- Keeps a small sealed battery in its place if the boat rolls over.
- Battery: 150 across the strap's line, 180 high, 140 along the boat, 5.2 kg. It stands on a floor, so its top is 180 above it.
- A wooden frame 12 thick surrounds its foot and stops it from sliding. The strap is screwed down on that frame, which reaches 125 either side of the battery's middle.
- Fixings: one 4.8 mm tapping screw each side, driven from above, 100 from the battery's middle and 35 aft of it. A lead leaves the battery's top 43 forward of the middle.
- Load: the battery's weight hanging upside down, 51 N.
- Damp, salty air. The battery has to come out for service.
- 20 a year.

With 51 N to hold, this needs little metal. I bend 40 × 2 mm flat bar in 5052 over formers into a hat. The bar already has its width, so only the ends are cut and two holes drilled.

Its top lies 168 mm above the feet. With the 12 mm frame below, that just meets the battery's top at 180. Inside it is 154 wide, 2 mm clear each side, so it drops over the case without scraping it.

The strap lies 35 mm aft of the battery's middle, so upside down the battery also tips and pushes on the floor with its aft edge, 70 mm from the middle. The strap then carries up to 51 × 70 / 35 = 102 N.

The feet are the weak place. Each takes up to 51 N, and the screw sits 22 mm out from the leg. Its hole leaves 34.5 mm of the width: 51 × 22 / 23 mm³ gives 49 MPa, still small for this alloy. The feet end 112 mm from the middle, still 13 mm inside the frame's edge. The holes are 5.5 mm, which leaves a little play for the screws. The bends have a 2 mm inside radius, equal to the thickness.

The model, in build123d:

```python
"""Battery strap. x runs across the boat from the battery's middle, y up from the underside of the feet, which is 12 above the floor, and z forward from the middle of the strap's width."""

from collections import namedtuple
from build123d import *

TOP = (Align.CENTER, Align.CENTER, Align.MAX)
Y = Vector(0, 1, 0)
SIDES = (-1, 1)  # starboard, port
TAP_DRILL = {3: 2.5, 4: 3.3, 5: 4.2, 6: 5, 8: 6.8, 10: 8.5, 12: 10.2, 16: 14.5}
CLEAR = {3: 3.4, 4: 4.5, 5: 5.5, 6: 6.6, 8: 9, 10: 11, 12: 13, 16: 17.5, 20: 20.5, 4.2: 4.6, 4.8: 5.5}
Holes = namedtuple("Holes", "places d depth thread sink reamed", defaults=(0, 0, False))


def facing(at, way, along=None):
    """The place at a point whose z axis points that way."""
    return Plane(origin=at, x_dir=along, z_dir=way).location


def raised(places, by):
    return [place * Pos(Z=by) for place in places]


def folded(corners, thickness, radius):
    """The section of a bent sheet, from the corners of a line along its middle."""
    with BuildLine() as middle:
        FilletPolyline(*corners, radius=radius + thickness / 2)
    with BuildSketch() as section:
        for side in (Side.LEFT, Side.RIGHT):
            make_face(middle.wire().offset_2d(thickness / 2, side=side).edges())
    return section.sketch


def drill(*groups):
    """Cuts holes into the part that is being built."""
    for holes in groups:
        with Locations(*raised(holes.places, 0.5)):
            Cylinder((TAP_DRILL[holes.d] if holes.thread else holes.d) / 2, holes.depth + 0.5, align=TOP, mode=Mode.SUBTRACT)
            if holes.thread:
                Cylinder(holes.d / 2, holes.thread + 0.5, align=TOP, mode=Mode.SUBTRACT)
            if holes.sink:
                Cone(0, holes.sink / 2 + 0.5, holes.sink / 2 + 0.5, align=TOP, mode=Mode.SUBTRACT)


PLY = 12
SMALL_PACK = (140, 150, 180)
STRAP = 2
STRAP_BEND = 2
STRAP_WIDTH = 40
STRAP_FOOT = 34
STRAP_HALF = [(SMALL_PACK[1] / 2 + 3, SMALL_PACK[2] - PLY + STRAP / 2), (SMALL_PACK[1] / 2 + 3, STRAP / 2), (SMALL_PACK[1] / 2 + 3 + STRAP_FOOT, STRAP / 2)]
STRAP_LINE = [(-x, y) for x, y in STRAP_HALF[::-1]] + STRAP_HALF
STRAP_HOLES = Holes([facing((side * (STRAP_HALF[-1][0] - 12), STRAP, 0), Y) for side in SIDES], CLEAR[4.8], STRAP)

with BuildPart() as strap:
    extrude(folded(STRAP_LINE, STRAP, STRAP_BEND), STRAP_WIDTH / 2, both=True)
    drill(STRAP_HOLES)

result = strap.part
```
